Winding shaft of a small spring motor, 2,000 a year. Distances run along its axis from the inner face of the left frame plate, positive to the right.

- Left plate: 0.8 mm thick, hole 3.6 mm. Right plate: inner face at 13 mm, hole 2.1 mm.
- Key: 2.5 mm square socket, 8 mm deep, pushed on from the left. The toy's outer wall is at −18 mm; the shaft must stay inside it.
- Between −5.8 and −6.7 mm it passes a moving lever that leaves room for 4.6 mm diameter.
- Mainspring: 5 mm wide strip between 0.6 and 5.6 mm. Its inner coil fits a 6.5 mm core and has a 2.2 mm eye at mid-width.
- A dowel pin, 1.5 × 4 mm, hooks that eye in winding and must release it when turned backward.
- Main wheel, loose: bore 5.1 mm, from 5.95 to 7.15 mm.
- Ratchet disc, driven: 3.6 mm square hole, 0.3 mm thick, next to the wheel. A collar of 3 mm bore retains it; a recess in the collar's face, 5.2 mm in diameter and 0.65 mm deep, takes the end of the shaft's square.
- Torque: up to 0.5 N·m from the key.

Everything sits on one axis and the wheel, disc and collar go on from the right, so the diameters step down that way: core 6.5 mm, wheel journal 5 mm, collar seat 3 mm with a knurl, pivot 2 mm. To the left, a 3.5 mm shank runs in the plate and clears the lever. I turn it from free-cutting steel and mill the two squares.

The key's square is 7 mm long and ends at −16.5 mm, inside the wall, with a 0.8 mm chamfer to find the socket. At 0.5 N·m it sees 500/(0.208 × 2.5³) = 154 MPa. The disc's square is 3.5 mm, which just fits in the 5 mm journal.

The core leaves 0.2 mm of end play at the plate, and the wheel has 0.2 mm between core and disc.

The pin's hole is 1.6 mm off centre. One side of the pin then stands about 0.5 mm out of the core and hooks the eye, while the other side lies below the surface and lets the coil slide over.

The model, in CadQuery:

```python
"""Arbor. It lies along z, which points to the right; z = 0 is midway between the frame plates, at 6.5 mm in the brief's distances."""

import math
import cadquery as cq

KNURLED = 0.03
FRAME_X = 6.5
MAIN_T, MAIN_X = 1.2, -0.55  # a key that is forced backward with 0.5 N m puts 210 MPa into a tooth
SHAFT_D = 2
PIVOT_LENGTH = 1.4
END_PLAY = 0.2
ARBOR_D, ARBOR_END, ARBOR_POINT, SQUARE, SQUARE_LENGTH = 3.5, -23, 0.8, 2.5, 7  # the key's 2.5 square
CORE_D, CORE_LEAD = 6.5, 0.4
HOOK_D, HOOK_LENGTH, HOOK_OFFSET, HOOK_END = 1.5, 4, 1.6, 3.05  # off centre, the pin's side hooks the spring's eye; turned backward, its end lifts it off
MAIN_SEAT, CLICK_SQUARE = 5, (3.5, 1)  # the main wheel's journal, and the square beyond it
COLLAR_BORE = 3
SPRING_W = 5


def turned(steps, ends=0.2, point=None):
    """A shaft along z from its steps (diameter, from, to), with both ends chamfered; the lower one by `point`, if that is given."""
    shaft = cq.Workplane("XY")
    for d, low, high in steps:
        shaft = shaft.union(cq.Workplane("XY", origin=(0, 0, low)).circle(d / 2).extrude(high - low))
    return shaft.faces("<Z").edges().chamfer(point or ends).faces(">Z").edges().chamfer(ends)


SHOULDER_X = FRAME_X - END_PLAY
CORE_END, CLICK_X = MAIN_X - END_PLAY / 2, MAIN_X + MAIN_T + END_PLAY / 2
COLLAR_STOP = CLICK_X + CLICK_SQUARE[1]  # the floor of the collar's recess lands on the square's end, and its face keeps the disc
ARBOR_STEPS = [(ARBOR_D, ARBOR_END, -SHOULDER_X), (CORE_D, -SHOULDER_X, CORE_END), (MAIN_SEAT, CORE_END, COLLAR_STOP),
               (COLLAR_BORE + KNURLED, COLLAR_STOP, SHOULDER_X), (SHAFT_D, SHOULDER_X, SHOULDER_X + PIVOT_LENGTH)]
SPRING_X = CORE_END - SPRING_W - 0.25
HOOK_ANGLE = -90 - math.degrees(math.asin(HOOK_OFFSET / (CORE_D / 2)))  # the pin comes out of the core on -y

arbor = turned(ARBOR_STEPS, 0.3, ARBOR_POINT)
arbor = arbor.edges(cq.selectors.RadiusNthSelector(-1)).edges("<Z").chamfer(CORE_LEAD)
for low, side, length in ((ARBOR_END, SQUARE, SQUARE_LENGTH), (CLICK_X, *CLICK_SQUARE)):
    arbor = arbor.cut(cq.Workplane("XY", origin=(0, 0, low)).circle(CORE_D / 2).rect(side, side).extrude(length))

hook = (
    cq.Workplane("YZ", origin=(HOOK_END - HOOK_LENGTH, HOOK_OFFSET, SPRING_X + SPRING_W / 2))
    .circle(HOOK_D / 2)
    .extrude(2 * HOOK_LENGTH)
    .rotate((0, 0, 0), (0, 0, 1), HOOK_ANGLE)
)

result = arbor.cut(hook)
```
